Four cross tubes carry the seat of a powered standing wheelchair, and each tube end needs a piece that lets it be screwed to a side plate. The tubes are 6061, 25.4 mm outside with 1.5 mm walls, and can be cut to any length. The side plate is 7.94 mm thick and lies square to the tube; a countersunk M6 screw on the tube's axis, held by medium-strength thread lock, reaches 17 mm past its inner face. If a 100 kg user drops onto the seat over one tube, each end bears about 1 kN across the tube. The joint must not come loose, nothing may stand out beyond the tube's outside, and the chair is also used outdoors, in rain. We need 1,600 a year.

The end has to pass 1 kN of shear and give a screw enough thread, which a 1.5 mm wall cannot. I turn a plug from 6061 bar and TIG-weld it into the tube.

A spigot 22.2 mm across and 4 mm long enters the 22.4 mm bore. It has 0.1 mm of play all round, so the weld bears the shear first. A bead that fills the 0.75 mm step has a throat of 0.53 mm, and the peak in a thin ring is twice the mean: 2 × 1,000 / (π × 23.9 × 0.53) = 50 MPa. Filler 4043 shears at about 80 MPa, so the bead holds. Should it crack, the spigot takes over: without its chamfer 3.5 mm of it bears, at 1,000 / (22.2 × 3.5) = 13 MPa. The flange outside the tube is 4.5 mm thick and 23.9 mm across. That leaves a step of 0.75 mm all round, where the bead lies and can be dressed flush with the tube. The bead runs all round to keep rain out of the joint, and tube and plugs are painted after welding, with the threads masked.

Behind the spigot the plug narrows to an 11 mm boss, which is all the metal that the thread needs. The M6 thread runs through the full 16 mm, so the screw engages over the whole plug and comes out 1 mm beyond.

The model, in OpenSCAD:

```openscad
// Seat bar plug.

$fn = 96;

BAR_WALL = 1.5;
BAR_FLANGE = 4.5;
SEAT_BAR_D = 25.4;  // each bar bears the whole user

PLUG_SPIGOT = 4;
PLUG_BOSS = [11, 11.5];  // diameter, depth below the flange
WELD_STEP = 0.75;  // the bead lies in the step between tube and plug, and is dressed flush

// Tapped M6. Its flange stands on the end of a tube of that size, and its spigot bears the shear if the weld cracks.
module plug_profile(d) {
    flange = d / 2 - WELD_STEP;
    spigot = d / 2 - BAR_WALL - 0.1;
    boss = PLUG_BOSS[0] / 2;
    end = -PLUG_BOSS[1];

    polygon([
        [3, end],
        [boss - 0.3, end],
        [boss, end + 0.3],
        [boss, -PLUG_SPIGOT],
        [spigot - 0.5, -PLUG_SPIGOT],
        [spigot, 0.5 - PLUG_SPIGOT],
        [spigot, 0],
        [flange, 0],
        [flange, BAR_FLANGE - 0.3],
        [flange - 0.3, BAR_FLANGE],
        [3, BAR_FLANGE]
    ]);
}

rotate_extrude()
    plug_profile(SEAT_BAR_D);
```
